A robot's wrist has two of these short shafts, 6,000 a year, each joining a mitre gear to a spur gear; the harder worked one carries 30 N m, reversing, and the faster one turns at 3,500 rpm, both in grease. Along the shaft from the point where the mitre gears' axes cross, the mitre gear's hub ends at 34.5 mm with a 0.5 mm shim behind it, a 12 × 32 × 15.9 mm angular-contact bearing sits from 35 to 50.9, a 12 × 32 × 10 mm ball bearing from 76 to 86, and the spur gear from 86 to 105. Both gears have 12 mm bores with keyways for 4 × 4 × 14 mm keys, and the housing between the bearings is bored 27 mm.

Everything that goes on this shaft has a 12 mm bore, so strength must come from the steel: 42CrMo4, turned from bar. At 30 N m a plain 12 mm round sees 16T/πd³ = 88 MPa. Even the 9.5 mm left under a key slot stays below 180 MPa in twist. The mitre gear's tooth force adds bending, so the shaft's life is to be tested.

Between the bearings the shaft is 16 mm thick. The two shoulders locate the bearings and clear the 27 mm bore easily. Each end is one straight ground diameter for bearing and gear together, so there is no extra step to weaken it. In sharp inner corners at the two shoulders the reversing load would start cracks, so each corner has a 0.4 mm radius, which the bearings' own 0.6 mm corners clear. The shaft runs from 17 to 105 mm, 88 mm in all.

The two key slots lie in line. The keys are the tight spot: 30 N m at 6 mm radius is 5 kN on 10 × 1.5 mm of key flank, about 330 MPa at peak. Wear there is to be tested.

The part in CadQuery (millimetres):

```python
"""Side shaft."""

import cadquery as cq

JOURNAL_OVER = 0.006  # shafts that carry bearings are k5
EDGE = 0.5

BEARINGS = {"6201": (12, 32, 10), "3201": (12, 32, 15.9)}  # all with C3 clearance
KEY_WIDTH, KEY_DEPTH, KEY_LENGTH = 4, 2.5, 14  # DIN 6885 A 4 x 4: width, depth in the shaft


def journal(size):
    return BEARINGS[size][0] + JOURNAL_OVER


GEAR_FLOOR = 89
SIDE_GEAR_Y = GEAR_FLOOR - 3  # where the ball bearing ends and the spur gear begins
CROSS_TEETH_END = 19
SMALL_MITRE_BORE, SMALL_MITRE_MOUNTING = 12, 35

SMALL_SHAFT_NOSE = 17
CARTRIDGE_SHOULDERS = (SMALL_MITRE_MOUNTING + BEARINGS["3201"][2], SIDE_GEAR_Y - BEARINGS["6201"][2])
SHOULDER_D, SHOULDER_FILLET = 16, 0.4  # the fillets keep cracks from the inner corners, and clear the bearings' own corners of 0.6

low, high = CARTRIDGE_SHOULDERS
end = SIDE_GEAR_Y + CROSS_TEETH_END
r_low, r_high = journal("3201") / 2, journal("6201") / 2

shaft = (
    cq.Workplane("XZ")
    .moveTo(0, SMALL_SHAFT_NOSE)
    .lineTo(r_low - EDGE, SMALL_SHAFT_NOSE)
    .lineTo(r_low, SMALL_SHAFT_NOSE + EDGE)
    .lineTo(r_low, low - SHOULDER_FILLET)
    .tangentArcPoint((r_low + SHOULDER_FILLET, low), relative=False)
    .lineTo(SHOULDER_D / 2, low)
    .lineTo(SHOULDER_D / 2, high)
    .lineTo(r_high + SHOULDER_FILLET, high)
    .tangentArcPoint((r_high, high + SHOULDER_FILLET), relative=False)
    .lineTo(r_high, end - EDGE)
    .lineTo(r_high - EDGE, end)
    .lineTo(0, end)
    .close()
    .revolve(360, (0, 0, 0), (0, 1, 0))
)

# the keys' pockets, on the +x side of the shaft
key_seats = (
    cq.Workplane("YZ", origin=(SMALL_MITRE_BORE / 2 - KEY_DEPTH, 0, 0))
    .pushPoints([(0, SMALL_SHAFT_NOSE + 9), (0, SIDE_GEAR_Y + 9)])
    .slot2D(KEY_LENGTH, KEY_WIDTH, 90)
    .extrude(10)
)

result = shaft.cut(key_seats)
```
